We need 150 pulleys a year for the input of a hollow reducer that turns a vacuum robot's arms; the input's end face looks down and has six M3 threads on a 35.5 mm circle, a 42 mm collar and a 29 mm bore, through which a separate 25 mm shaft passes. An HTD 5M belt, 9 mm wide, runs with its middle 3 mm below that face and comes from a 20-tooth motor pulley with rims on both sides, which must turn 1.8 times as fast. The reducer's body ends 6 mm above the face, another drive's clamp ring begins 12.5 mm below it, and the pulley passes 1.8 N m at up to 1,500 rpm in air of up to 80 °C.

The ratio sets the teeth: 20 × 1.8 = 36, which makes the pulley 56.2 mm across the tips. The belt then pulls with 1.8 N m / 0.0286 m = 63 N, so 6061-T6 is strong enough. The blank is turned and the HTD grooves are milled.

A 42 mm recess, 3.5 mm deep, fits over the reducer's collar and centres the pulley. Six M3 screws come from below through 8 mm of metal. Their 3 mm heads end 11 mm under the reducer's face, 1.5 mm clear of the clamp ring. The 29 mm bore continues the reducer's own and leaves 2 mm round the shaft.

The teeth are 10 mm wide for the 9 mm belt. There is only one rim, 1.5 mm thick, on the reducer's side and 2.5 mm below its body. The motor pulley's two rims already guide the belt, and with the lower side open it can be slipped on and off from below, though a new belt goes on only while both arm drives below are off their shafts, which run one inside the other through its loop.

The part in build123d (millimetres):

```python
"""Turn input pulley. z = 0 is the middle of the belt; the reducer is above, and its end face seats at z = 3."""

import math
from build123d import *

REDUCER_25 = dict(flange=115, thick=9, circle=102, m=4, body=90, depth=27.5, out_z=21, length=55.5, bore=29, shaft=35,
                  out_d=76, out_circle=57, in_d=42, in_circle=35.5)
DRIVE_TEETH, DRIVE_BELT_DROP = (36, 24), 36.5  # 36 teeth here, 24 on another drive's motor pulley; the belt's middle lies so far under the seat of the reducer's flange
PITCH = 5
PITCH_LINE = 0.57
GROOVE_R, GROOVE_H, GROOVE_FLARE, GROOVE_TIP = 1.56, 2.16, 7, 0.48  # the floor's radius, the depth, degrees a flank, and the radius at the tips
RIM_T, RIM_H, RIM_NECK = 1.5, 2.2, 40
NARROW_FACE = 10
WIDE_BELT = 15
WIDE_FACE = 17
CLEARANCE = {1.6: 1.8, 2: 2.4, 3: 3.4, 4: 4.5, 5: 5.5, 6: 6.6}
COUNTERBORE = {2: 4.2, 3: 5.8, 4: 7.5, 5: 9.5, 6: 11}
LOW = (Align.CENTER, Align.CENTER, Align.MIN)
HIGH = (Align.CENTER, Align.CENTER, Align.MAX)
CUT = Mode.SUBTRACT


def circle(d, count, start=0):
    return [(d / 2 * math.cos(a), d / 2 * math.sin(a)) for a in (math.radians(start + 360 * k / count) for k in range(count))]


def above(points, z):
    """Mouths of holes, or seats of screws, on a face that looks up."""
    return [Pos(x, y, z) for x, y in points]


def disc(d, z0, z1, at=(0, 0), mode=Mode.ADD):
    with Locations((*at, z0)):
        Cylinder(d / 2, z1 - z0, align=LOW, mode=mode)


def slab(outline, z0, z1, mode=Mode.ADD):
    extrude(outline.moved(Pos(0, 0, z0)), z1 - z0, dir=(0, 0, 1), mode=mode)


def span(width, middle=0):
    return (middle - width / 2, middle + width / 2)


def clear(mouths, m, depth, sink=0):
    """A screw's clearance hole, counterbored if sink is given."""
    with Locations(*mouths):
        Cylinder(CLEARANCE[m] / 2, depth, align=HIGH, mode=CUT)
        if sink:
            Cylinder(COUNTERBORE[m] / 2, sink, align=HIGH, mode=CUT)


def pitch_r(teeth):
    return teeth * PITCH / (2 * math.pi)


def tip_r(teeth):
    return pitch_r(teeth) - PITCH_LINE


def toothed(teeth, face, rims, phase=0):
    """Teeth about z = 0, a groove at the angle phase, and a rim below (-1), above (1) or both."""
    (x0, y0, _), (x1, y1, _) = (Vector(x, GROOVE_R).rotate(Axis.Z, GROOVE_FLARE) for x in (0, GROOVE_H))
    with BuildSketch(mode=Mode.PRIVATE) as groove:
        with BuildLine():
            ThreePointArc((x0, y0), (-GROOVE_R, 0), (x0, -y0))
            Polyline((x0, -y0), (x1, -y1), (x1, y1), (x0, y0))
        make_face()
    with BuildSketch(mode=Mode.PRIVATE) as wheel:
        Circle(tip_r(teeth))
        with PolarLocations(tip_r(teeth) - GROOVE_H + GROOVE_R, teeth):
            add(groove.sketch, mode=CUT)
        fillet([v for v in wheel.vertices() if math.hypot(v.X, v.Y) > tip_r(teeth) - 0.1], GROOVE_TIP)
    necked = face == WIDE_FACE
    slab(wheel.sketch.rotate(Axis.Z, phase), *span(WIDE_BELT if necked else face))
    if necked:
        disc(RIM_NECK, *span(face))
    for side in rims:
        disc(2 * (tip_r(teeth) + RIM_H), *span(RIM_T, side * (face + RIM_T) / 2))


def input_end(size):
    return size["out_z"] + 1 - size["length"]


size = REDUCER_25

seat = input_end(size) + DRIVE_BELT_DROP
with BuildPart() as pulley:
    toothed(DRIVE_TEETH[0], NARROW_FACE, (1,))
    disc(size["in_d"], seat, NARROW_FACE, mode=CUT)
    disc(size["bore"], -NARROW_FACE, seat, mode=CUT)
    clear(above(circle(size["in_circle"], 6), seat), 3, NARROW_FACE)

result = pulley.part
```
